Top member of a motion platform's moving frame; 60 a year. It ties three solid joint pads together and carries a 25 mm deck.

Datum: centre of its top face.

- Pads, 90 × 170, lie below, centred 585 mm out at −30, 90 and 210°, long side tangential. Each takes two leg forces of up to 13.5 kN. From each pad's centre: 6 mm dowels at ±58 tangentially, M16 payload threads at ±22.
- Each pad's eight M8 screws go in from above, leaning 40° tangentially. Their lines cross our underside at ±30 radially, ±24 and ±55 tangentially, and drift 7 mm per 8 mm of height. Heads are 13 mm.
- Tubes 60 × 40 run underneath along three sides, 315 mm out.
- M8 deck screws, reaching 10 mm below the deck: (±125, 757), (0, 668), (±137, −500), repeated every 120°.
- A cable clip at (15, −395) and an earth lug at (75, −425), both M5, underneath.
- One M8 × 10 button-head screw goes in level from the front (−y), at x = −415, 45 mm below our top face.

Keep it light.

One plate lets the dowels set all three pads from the same cut part, and pads and tubes can be welded to it. I take 8 mm S235, which gives the deck screws a full 8 mm of thread.

A flat plate this wide would be limp at its edges. Skirts 65 mm deep are bent down along the three long sides, 560 mm out, and a fourth, 90 mm deep, closes one corner. A triangular window takes weight out of the middle.

The screw lines need care. Because they lean, a line from one joint crosses the plate close to a line from its neighbour. One slot, 52 × 15 mm, therefore passes two screws: four slots per pad, twelve in all. Counting the lean, the 13 mm heads need 15 to 63 mm from the pad's centre, and the slots run from 14 to 66.

Dowel holes are 6.2 mm and payload holes 18 mm. Threads and dowel holes are made in a jig.

The model, in FreeCAD:

```python
"""Top plate."""

import math
import FreeCAD as App
import Part
from FreeCAD import Vector

CLEAR = {3: 3.4, 4: 4.5, 5: 5.5, 6: 6.6, 8: 9, 10: 11, 12: 14, 16: 18}
THIRDS = (0, 120, 240)
PIN_CLEAR = 6.2
UPPER_OUT = 585
YOKE_BOLTS = (60, 60)
TOP_T, TOP_R, TOP_WINDOW = 8, 10, (265, 440)
SKIRTS = [*[(turn, 560, 520, 450, 65) for turn in THIRDS], (60, 838, 140, 112, 90)]  # turn, distance out, half length above and below, depth
SKIRT_R, SKIRT_SCREW = 25, (-415, -45)
PAD_TURN = -30
PAD_PINS = [(0, 58), (0, -58)]
DRIVER_SLOT, DRIVER_SLOTS = (52, 15), (YOKE_BOLTS[0], 80)  # slots that pass the pads' M8 screws: length and width, then spacing over each pad
PAYLOAD_BOLTS = [(0, 22), (0, -22)]
PAYLOAD_M = 16
DECK_SCREWS = [(125, 757), (-125, 757), (0, 668), (137, -500), (-137, -500)]
FRAME_EARTH = (75, -425)
FRAME_CLIP_AT = (15, -395)
Z = Vector(0, 0, 1)


def turned(point, angle):
    return App.Rotation(Z, angle).multVec(Vector(*point))


def thrice(points):
    return [turned(p, a) for a in THIRDS for p in points]


def clipped_triangle(side, corner, turn=0):
    """A triangle with flats at its corners, by the distances of both from the middle; a corner points to -y."""
    half = (side - corner / 2) / math.cos(math.radians(30))
    return thrice([turned((x, -corner, 0), turn) for x in (-half, half)])


PADS = [App.Placement(turned((UPPER_OUT, 0, 0), a + PAD_TURN), App.Rotation(Z, a + PAD_TURN)) for a in THIRDS]


def on_pads(points):
    return [pad.multVec(Vector(x, y, 0)) for pad in PADS for x, y in points]


TOP_PINS, PAYLOAD_HOLES = on_pads(PAD_PINS), on_pads(PAYLOAD_BOLTS)


def polygon(points):
    return Part.Face(Part.makePolygon([*points, points[0]]))


def through(points, diameter):
    return [Part.makeCylinder(diameter / 2, TOP_T, Vector(p[0], p[1], -TOP_T)) for p in points]


def driver_slot(length, width):
    r = width / 2
    h = length / 2 - r
    a, b, c, d = Vector(r, -h, 0), Vector(r, h, 0), Vector(-r, h, 0), Vector(-r, -h, 0)
    wire = Part.Wire([
        Part.LineSegment(a, b).toShape(),
        Part.Arc(b, Vector(0, h + r, 0), c).toShape(),
        Part.LineSegment(c, d).toShape(),
        Part.Arc(d, Vector(0, -h - r, 0), a).toShape(),
    ])
    return Part.Face(wire).extrude(Vector(0, 0, -TOP_T))


FRAME_THREADS = {8: thrice(DECK_SCREWS), 5: [FRAME_CLIP_AT, FRAME_EARTH]}

bend = TOP_T + TOP_R
down = Vector(0, 0, -TOP_T)
plate = polygon(clipped_triangle(SKIRTS[0][1] - bend, SKIRTS[-1][1] - bend, 60)).extrude(down)
window = polygon(clipped_triangle(*TOP_WINDOW, 60)).extrude(down)
window = window.makeFillet(30, [e for e in window.Edges if e.BoundBox.ZLength > TOP_T / 2])

cuts = [window]
for thread, points in FRAME_THREADS.items():
    cuts += through(points, thread)
cuts += through(TOP_PINS, PIN_CLEAR)
cuts += through(PAYLOAD_HOLES, CLEAR[PAYLOAD_M])
slot = driver_slot(*DRIVER_SLOT)
for pad in PADS:
    for x in (-DRIVER_SLOTS[0] / 2, DRIVER_SLOTS[0] / 2):
        for y in (-DRIVER_SLOTS[1] / 2, DRIVER_SLOTS[1] / 2):
            place = pad * App.Placement(Vector(x, y, 0), App.Rotation())
            cuts.append(slot.transformed(place.toMatrix()))
plate = plate.cut(cuts)

sides = []
for turn, out, above, below, depth in SKIRTS:
    y = bend - out
    strip = polygon([Vector(-above, y, 0), Vector(above, y, 0), Vector(above, y, -TOP_T), Vector(-above, y, -TOP_T)])
    curve = strip.revolve(Vector(0, y, -bend), Vector(1, 0, 0), 90)
    skirt = polygon([
        Vector(-above, -out, -bend),
        Vector(-below, -out, -depth),
        Vector(below, -out, -depth),
        Vector(above, -out, -bend),
    ]).extrude(Vector(0, TOP_T, 0))
    corners = [e for e in skirt.Edges if e.BoundBox.YLength > TOP_T / 2 and e.CenterOfMass.z < -depth + 0.1]
    skirt = skirt.makeFillet(SKIRT_R, corners)
    sides += [s.rotated(Vector(0, 0, 0), Z, turn) for s in (curve, skirt)]
plate = plate.fuse(sides).removeSplitter()

x, z = SKIRT_SCREW
plate = plate.cut(Part.makeCylinder(8 / 2, TOP_T, Vector(x, -SKIRTS[0][1], z), Vector(0, 1, 0)))

result = plate
Part.show(result)
```
